Some of the toy's pieces have only a shallow socket in their side, yet must be fixed to a beam with a through hole. Design the connector.

Datum is the plane midway between the two pieces. On one side, from 0.1 mm, lies a wall 1.8 mm thick with a round 4.8 mm socket; moving parts run behind it. On the other, from 0.1 to 7.9 mm, lies the beam, with a 4.9 mm hole recessed to 6.2 mm diameter, 0.8 deep, at both faces. Four of these joints hold a gear housing and see up to 8 N each across the axis when the drive stalls. Two more carry the toy's ears, hollow bricks with 4.8 mm between their walls, which a child turns by hand and which must stay where they are put. Everything comes apart by hand. 600,000 a year.

One end must press into a shallow socket and the other must snap into a deep hole and resist turning. A single acetal moulding does both, because acetal springs well enough for the snap.

The short end is a stud, 4.85 mm in diameter and 1.7 mm long. It is 0.05 tight in the socket and ends 0.2 short of the wall's inner face, clear of the moving parts. The long end is a 4.7 mm shank that stops flush with the beam at 7.9 mm. A 5.9 mm collar, 0.8 thick, sits in the near recess and sets the depth.

A 0.8 mm slit lets the 5.5 mm barbs close for the hole and open in the far recess. Ridges 5.1 mm across rub in the hole, so an ear stays where it is turned.

The slit stops 0.7 mm short of the datum, which leaves the stud and nearly all of the collar whole. The bored stud has 10.9 mm² of section: 8 N makes 0.7 MPa.

The model, in CadQuery:

```python
"""Half pin."""

import cadquery as cq

PITCH = 8
GAP = 0.2
STUD_D = 4.85
STUD_H = 1.7
LEAD = 0.3
PIN_D, PIN_BORE, PIN_SLIT, PIN_SPRING = 4.7, 3.1, 0.8, 7.2  # the bare shank has 0.2 of play in the hole
BARB_D, BARB, COLLAR_D, COLLAR, RIDGE_D = 5.5, 0.8, 5.9, 0.8, 5.1


def turned(*corners):
    """A solid of revolution about y through corners (radius, height)."""
    return cq.Workplane("XY").polyline(corners).close().revolve(360, (0, 0, 0), (0, 1, 0))


def stud(bore):
    return (
        cq.Workplane("XZ")
        .circle(STUD_D / 2)
        .extrude(STUD_H)
        .faces("<Y")
        .chamfer(LEAD)
        .faces("<Y")
        .workplane(origin=(0, 0, 0))
        .hole(bore)
    )


def pin_end(modules=1, ribbed=False, bore=PIN_BORE, spring=PIN_SPRING):
    """Half of a snap pin along +y. Barbs and ridges are lobes on either side of the slit, so that they fit the hole once it is pinched."""
    r, end = PIN_D / 2, modules * PITCH - GAP / 2
    lobes = [(BARB_D, end - BARB - 0.1, end - BARB / 2 - 0.05, end - BARB / 2 + 0.05, end)]
    if ribbed:
        lobes.append((RIDGE_D, end - 4, end - 3, end - 2, end - 1))  # each stands 0.1 tight in the hole
    half = turned((0, 0), (COLLAR_D / 2, 0), (COLLAR_D / 2, COLLAR), (r, COLLAR), (r, end), (0, end))
    for across, *heights in lobes:
        foot = PIN_D - across / 2 - 0.1
        lobe = turned((0, heights[0]), *zip((foot, r, r, foot), heights), (0, heights[-1]))
        for x in (-(across - PIN_D) / 2, (across - PIN_D) / 2):
            half = half.union(lobe.translate((x, 0, 0)))
    half = half.cut(cq.Workplane("XZ").circle(bore / 2).extrude(end, both=True))
    slit = cq.Workplane("XY").center(0, end).slot2D(2 * spring, PIN_SLIT, 90).extrude(PITCH, both=True)
    return half.cut(slit)


result = pin_end(1, True).union(stud(PIN_BORE))
```
